An optical encoder needs a seat for its circuit board that also shuts the turning code disc in, away from dust; it works in a warm motor and must keep the optical gap within 0.05 mm, and 50,000 are needed a year. From the motor's rear wall and the shaft's axis: a nose 24 mm across and 2 mm high centres it, inside a ring of 49.5 mm bore; the 30 mm disc turns between 6 and 7 mm, and its 20 mm hub starts at 2.5 mm. A shim between the shaft's end and that hub, picked in steps of 0.1 mm once the shaft's end is gauged from the seat's top, sets the gap to 1 mm. The housing is aluminium; the steel shaft is held lengthwise by its front bearing, some 90 mm before the rear wall. The board is 46 mm across and 1.6 mm thick with its underside at 9 mm, has an 8 mm hole in the middle for the 5.5 mm head of the hub's screw, three screw holes for M2.5 on a 39 mm circle from 60°, matched by threads in the wall, and two 2.2 mm holes at radius 20.7 mm, at 120° and 215°, and must shift 0.3 mm each way for adjustment.

The height of this piece holds the sensor over the disc, so it must hardly move with heat. PPS with 40 % glass grows by roughly 0.015 mm over 9 mm and 60 kelvin, under a third of the gap's tolerance, and it moulds to shape without machining; the shim takes up the moulding's own spread in height. But the gap as a whole misses its 0.05 mm. With everything 60 kelvin warmer, the aluminium housing outgrows the steel shaft by about 0.05 mm, so the gap opens by some 0.065 mm in all, and the shim's steps leave up to 0.05 mm of error from the start. Gauging the shaft's end alone also misses the spread in height of the hub, the disc and the sensor, which can be some hundredths of a millimetre each. Before this is made, the shims must come in steps of 0.02 mm and be picked for a cold gap of 0.97 mm, with the shim, the height of hub and disc, and the sensor's depth below its board measured too: the gap then stays between 0.96 and 1.045 mm, which leaves 0.005 mm for errors of measuring.

It is a cup 9 mm high with 1.6 mm walls, 45 mm across at the top, and the board is its lid. That lid stays open by 1.25 mm round the head of the hub's screw, so the cup only shields the disc; the motor's sealed cover, which closes over both, must keep the dust out. A 24.15 mm hole in the floor fits the nose.

Three bosses of 5.8 mm run the full height, so the screws clamp board, boss and wall in one line and don't bend the floor. They clear the disc by about 1.6 mm. Two pegs of 1.6 mm stand in the board's 2.2 mm holes: they place it, and leave the 0.3 mm for adjustment. At 1.4 mm they end below the board's top face. The floor's inner corners are rounded 0.6 mm.

CAD program (CadQuery, mm):

```python
"""Encoder base."""

import math
import cadquery as cq

M25_CLEAR = 2.9
OUTER_DRAFT, LONG_DRAFT, INNER_DRAFT = 1, 0.5, 2
ROOT_R = 0.6
NOSE_D = 24
ENCODER_D, ENCODER_CIRCLE, ENCODER_ANGLE, BASE_WALL, BASE_H, BASE_BOSS_D, BASE_PLAY = 45, 39, 60, 1.6, 9, 5.8, 0.15
BOARD_PEGS = (120, 215)
BOARD_PEG_D = 1.6
BOARD_PEG_H = 1.4


def polar(radius, angle):
    return radius * math.cos(math.radians(angle)), radius * math.sin(math.radians(angle))


def spots(circle, count, angle):
    """Evenly spaced points on a pitch circle."""
    return [polar(circle / 2, angle + k * 360 / count) for k in range(count)]


def slope(angle):
    return math.tan(math.radians(angle))


ENCODER_SCREWS = spots(ENCODER_CIRCLE, 3, ENCODER_ANGLE)
BOARD_PEG_SPOTS = [polar((ENCODER_D - BASE_WALL) / 2 - 1, a) for a in BOARD_PEGS]


def half_section(*points):
    """The half section of a round feature, from (diameter, z) corners."""
    return cq.Workplane("XZ").polyline([(d / 2, z) for d, z in points]).close()


def circles(places, d, z):
    return cq.Workplane("XY", origin=(0, 0, z)).pushPoints(places).circle(d / 2)


def is_root(edge, z, beyond=0):
    """Whether an edge lies round a floor at z, outside the diameter beyond."""
    start = edge.startPoint()
    return all(abs(edge.positionAt(t).z - z) < 0.001 for t in (0, 0.4, 1)) and math.hypot(start.x, start.y) > beyond / 2


inner, lean = ENCODER_D - 2 * BASE_WALL, 2 * slope(OUTER_DRAFT) * BASE_H
base = (
    half_section((NOSE_D + BASE_PLAY, 0), (ENCODER_D + lean, 0), (ENCODER_D, BASE_H), (inner + lean, BASE_H), (inner, BASE_WALL), (NOSE_D + BASE_PLAY + 0.05, BASE_WALL))
    .revolve(360, (0, 0, 0), (0, 1, 0))
    .union(circles(ENCODER_SCREWS, BASE_BOSS_D, 0).extrude(BASE_H, taper=OUTER_DRAFT))
    .union(circles(BOARD_PEG_SPOTS, 2 * BOARD_PEG_D, 0).extrude(BASE_H, taper=OUTER_DRAFT))
    .edges()
    .filter(lambda edge: is_root(edge, BASE_WALL, NOSE_D + 1))
    .fillet(ROOT_R)
    .union(circles(BOARD_PEG_SPOTS, BOARD_PEG_D, BASE_H).extrude(BOARD_PEG_H, taper=INNER_DRAFT))
    .cut(circles(ENCODER_SCREWS, M25_CLEAR, 0).extrude(BASE_H, taper=LONG_DRAFT))
)

result = base
```
